This arm joins the roll motor behind a camera ball to the tilt motor at its side. Datum: a point on the tilt axis; x along that axis toward the tilt motor, y aft, z up.

- Ball: radius 31, centre at x -2, turning about x; cut flat at x 17.5 on the tilt motor's side.
- Tilt motor: mounting face at x 25, four M2 threads on a 19 mm circle. The lead of its windings enters by a 2.6 mm hole on the same circle, straight below the axis. An 11 mm clip and the hollow shaft stand 4.2 mm out of the face, turning. A sensor board, 15.3 x 19.4 x 1 mm, must lie beside the shaft, out to 19 mm from its axis and 2 mm behind the face.
- Roll rotor: axis along y at x 4, face at y 36.5, four M2 threads on a 19 mm circle, 6 mm pilot.
- Six leads of 0.9 mm come out of the roll motor's hollow shaft and run, protected, to the tilt motor; four go on through its shaft.
- A cover screws on outside.
- Load: 4 N from the ball in gusts; no visible flutter.
- Outdoors, 150 yearly.

Holding the ball from one side needs a stiff corner and two true faces at a right angle. I mill the L from solid 6061; a bent sheet would hold neither the angle nor the pockets.

Both legs are 4.5 mm thick and 28 mm high, which goes round the motor's 19 mm screw circle. The inner corner has a 12 mm radius, which stiffens it and still clears the ball. The ball passes the roll leg with just 1 mm, so the four screws there are countersunk flush.

Outside the tilt leg a pocket leaves a 2 mm floor: that puts the sensor board at its proper depth. A 12 mm hole in the floor clears the turning clip.

The leads lie three by two, about 2.8 x 1.9 mm, in a channel 3.2 mm wide and 3.4 mm deep along the outer face. It leaves 1.1 mm of metal under a strip only 3.2 mm wide; the full thickness on both sides keeps the arm stiff.

The part in FreeCAD (millimetres):

```python
"""Yoke."""

import math
import FreeCAD as App
import Part
from FreeCAD import Vector

CLEAR = {1.6: 1.8, 2: 2.3, 2.5: 2.8, 3: 3.4}
CSK = {2: 4.5, 2.5: 5.6}  # ISO 10642 heads
ENCODER_L = 19
ENCODER_W = 19.4
ROLL_X = 4
YOKE_X, YOKE_Y, YOKE_T, YOKE_H, YOKE_R, YOKE_END = 25, 32, 4.5, 28, 12, ROLL_X - 11
YOKE_FLOOR, YOKE_POCKET_D, YOKE_CHANNEL, YOKE_CHANNEL_R = 2, 24.6, (3.2, 3.4), 8
YOKE_COVER_SCREW = (16, 12)
GM_PCD = 19
GM_LEAD_D = 2.6
GM_CLIP_HOLE = 12
GM_SHAFT_D = 6
X_DIR, Y_DIR = Vector(1, 0, 0), Vector(0, 1, 0)


def shifted(points, dx):
    return [(x + dx, y) for x, y in points]


def polar(radius, angle):
    return radius * math.cos(math.radians(angle)), radius * math.sin(math.radians(angle))


def ring(radius, count, start=0):
    return [polar(radius, start + 360 * k / count) for k in range(count)]


def arc(centre, radius, start, end):
    """An arc in x, y between two angles."""
    points = [centre + Vector(*polar(radius, a), 0) for a in (start, (start + end) / 2, end)]
    return Part.Arc(*points).toShape()


def slab(edges, height):
    """A profile in x, y, extruded to half the height each way."""
    solid = Part.Face(Part.Wire(edges)).extrude(Vector(0, 0, height))
    return solid.translated(Vector(0, 0, -height / 2))


GM_SCREWS = ring(GM_PCD / 2, 4, -45)
YOKE_COVER_SCREWS = [(YOKE_COVER_SCREW[0], s * YOKE_COVER_SCREW[1]) for s in (1, -1)]
YOKE_SCREWS = shifted(GM_SCREWS, ROLL_X)


def yoke_plan():
    """The yoke from above."""
    x, y = YOKE_X + YOKE_T, YOKE_Y + YOKE_T
    centre = Vector(YOKE_X - YOKE_R, YOKE_Y - YOKE_R, 0)
    return [
        arc(centre, YOKE_R + YOKE_T, 0, 90),
        Part.makePolygon([Vector(centre.x, y, 0), Vector(YOKE_END, y, 0), Vector(YOKE_END, YOKE_Y, 0), Vector(centre.x, YOKE_Y, 0)]),
        arc(centre, YOKE_R, 90, 0),
        Part.makePolygon([Vector(YOKE_X, centre.y, 0), Vector(YOKE_X, -YOKE_H / 2, 0), Vector(x, -YOKE_H / 2, 0), Vector(x, centre.y, 0)]),
    ]


def encoder_room(x, depth):
    length, width = ENCODER_L + 0.4, ENCODER_W + 0.6
    box = Part.makeBox(depth, length, width, Vector(x, 0, -width / 2))
    corners = [e for e in box.Edges if e.BoundBox.XLength > depth / 2 and e.CenterOfMass.y > length / 2]
    box = box.makeFillet(1.6, corners)
    return Part.makeCylinder(YOKE_POCKET_D / 2, depth, Vector(x, 0, 0), X_DIR).fuse(box)


def yoke_end(x, length):
    r = YOKE_H / 2
    return Part.Face(Part.Wire([
        Part.Arc(Vector(x, 0, -r), Vector(x, -r, 0), Vector(x, 0, r)).toShape(),
        Part.makePolygon([Vector(x, 0, r), Vector(x, length, r), Vector(x, length, -r), Vector(x, 0, -r)]),
    ]))


outer, (width, depth), bend = YOKE_X + YOKE_T, YOKE_CHANNEL, YOKE_Y - YOKE_R
part = slab(yoke_plan(), YOKE_H)
part = part.common(yoke_end(YOKE_END, 40).extrude(Vector(45, 0, 0)))

# Harness channel, encoder pocket and screws
bend_x, run_out_x = YOKE_X - YOKE_R, outer - depth + YOKE_CHANNEL_R
floor_y = YOKE_Y + YOKE_T - depth
channel = slab([
    arc(Vector(bend_x, bend, 0), YOKE_R + YOKE_T - depth, 90, 0),
    arc(Vector(run_out_x, bend, 0), YOKE_CHANNEL_R, 180, 270),
    Part.makePolygon([
        Vector(run_out_x, bend - YOKE_CHANNEL_R, 0),
        Vector(run_out_x, 40, 0),
        Vector(YOKE_END - 1, 40, 0),
        Vector(YOKE_END - 1, floor_y, 0),
        Vector(bend_x, floor_y, 0),
    ]),
], width)
part = part.cut(channel)
part = part.cut(encoder_room(YOKE_X + YOKE_FLOOR, YOKE_T))

for d, points in ((GM_CLIP_HOLE, [(0, 0)]), (CLEAR[2], GM_SCREWS), (GM_LEAD_D, [(0, -GM_PCD / 2)]), (1.6, YOKE_COVER_SCREWS)):
    for y, z in points:
        part = part.cut(Part.makeCylinder(d / 2, YOKE_T, Vector(YOKE_X, y, z), X_DIR))

part = part.cut(Part.makeCylinder(GM_SHAFT_D / 2, YOKE_T, Vector(ROLL_X, YOKE_Y, 0), Y_DIR))
for x, z in YOKE_SCREWS:
    base = Vector(x, YOKE_Y, z)
    part = part.cut(Part.makeCylinder(CLEAR[2] / 2, YOKE_T, base, Y_DIR))
    part = part.cut(Part.makeCone(CSK[2] / 2, CLEAR[2] / 2, (CSK[2] - CLEAR[2]) / 2, base, Y_DIR))

result = part.removeSplitter()
Part.show(result)
```
